Plastic covers on a warehouse robot are screwed to a steel skirt, and come off at every service. Each fixing point needs a thread, and a firm face that holds the cover away from the skirt.

- Skirt: 3 mm mild steel, upright, with a 7 mm hole; painted after all welding.
- Cover: 3 mm ABS, its inside 3 mm from the skirt at the hole's height, leaning toward the skirt by 1 degree as it rises. Its hole is 7.5 mm.
- Screw: M4 x 10 under a shoulder 6 mm across and 3.3 long. The shoulder has to tighten on metal, so that the plastic isn't crushed.
- The back of the skirt can't be reached once the robot is built, so the thread must stay in place by itself.
- Needed: 8,000 a year.

A loose nut is ruled out because nobody can hold it, and 3 mm of sheet is short for a thread that is used at every service. A turned steel piece welded into the skirt from inside solves both, and S235 welds well to the skirt.

The spigot is 6.9 mm across and 3 long, so it drops into the 7 mm hole and ends flush with the skirt's inside, with a small chamfer for the weld. The head is 16 mm across. It gives the cover a broad seat round its 7.5 mm hole, and the screw's shoulder lands on its middle.

The head is 2.86 high, not 3. The cover leans in 1 degree, so 8 mm above the screw it is 0.14 closer, and a full 3 mm would push it out. Head and spigot together give nearly 6 mm of M4 thread, tapped after welding so that heat can't spoil it.

The part in CadQuery (millimetres):

```python
"""Cover nut. Welded into the skirt. The cover lies on its broad face, and the screw's shoulder tightens on it."""

from math import radians, tan
import cadquery as cq

cover_gap = 3
draft = 1  # the walls lean in, so that the covers leave their tools
cover_seat_d, cover_spigot_d = 16, 7
skirt_t = 3


def turned(profile):
    """Revolves the (radius, z) profile about z."""
    return cq.Workplane("XZ").polyline(profile).close().revolve(360, (0, 0, 0), (0, 1, 0))


slope = tan(radians(draft))
cover_seat_t = cover_gap - cover_seat_d / 2 * slope
cover_nut_profile = [(2, -skirt_t), (cover_spigot_d / 2 - 0.55, -skirt_t), (cover_spigot_d / 2 - 0.05, 0.5 - skirt_t), (cover_spigot_d / 2 - 0.05, 0),
                     (cover_seat_d / 2, 0), (cover_seat_d / 2, cover_seat_t), (2, cover_seat_t)]

result = turned(cover_nut_profile)
```
